Two upright plates of a quadcopter's camera cage have to be held parallel by cross members. 1,000 a year.

- Distance between the plates' inner faces: 14 mm, set by the camera.
- Each plate is 1.5 mm thick with a 2.2 mm hole. An M2 x 5 screw enters from outside at each end.
- Antenna cables are tied to the member, so it must have no sharp edges.
- It must stay put when the cage is knocked in a tumble, and add little mass.

A round bar, 14 mm long and 3.5 mm across, does the job. Aluminium 6061-T6 is light and takes a fine thread that survives repeated tightening. The piece is turned, tapped from both ends, tumbled and anodised.

After the 1.5 mm plate, 3.5 mm of each screw is left to engage. The M2 threads are 4.5 mm deep, so the screws clamp the plates before they run out of thread. The 1.6 mm tapping hole goes right through, which saves a little mass.

The 3.5 mm diameter leaves 0.75 mm of wall outside the thread and a shoulder wider than the plate's 2.2 mm hole. The ends are chamfered by 0.2 mm.

CAD program (build123d, mm):

```python
"""Standoff."""

from build123d import *

M2 = 2
M2_PITCH = 0.4
BAY = 14  # the 14 mm bay of nano cameras
STANDOFF_D, STANDOFF_TAP = 3.5, 4.5
UP = (Align.CENTER, Align.CENTER, Align.MIN)

with BuildPart() as standoff:
    Cylinder(STANDOFF_D / 2, BAY, align=UP)
    chamfer(standoff.edges().filter_by(GeomType.CIRCLE), 0.2)
    Cylinder((M2 - M2_PITCH) / 2, BAY, align=UP, mode=Mode.SUBTRACT)
    with Locations((0, 0, 0), (0, 0, BAY - STANDOFF_TAP)):
        Cylinder(M2 / 2, STANDOFF_TAP, align=UP, mode=Mode.SUBTRACT)

result = standoff.part
```
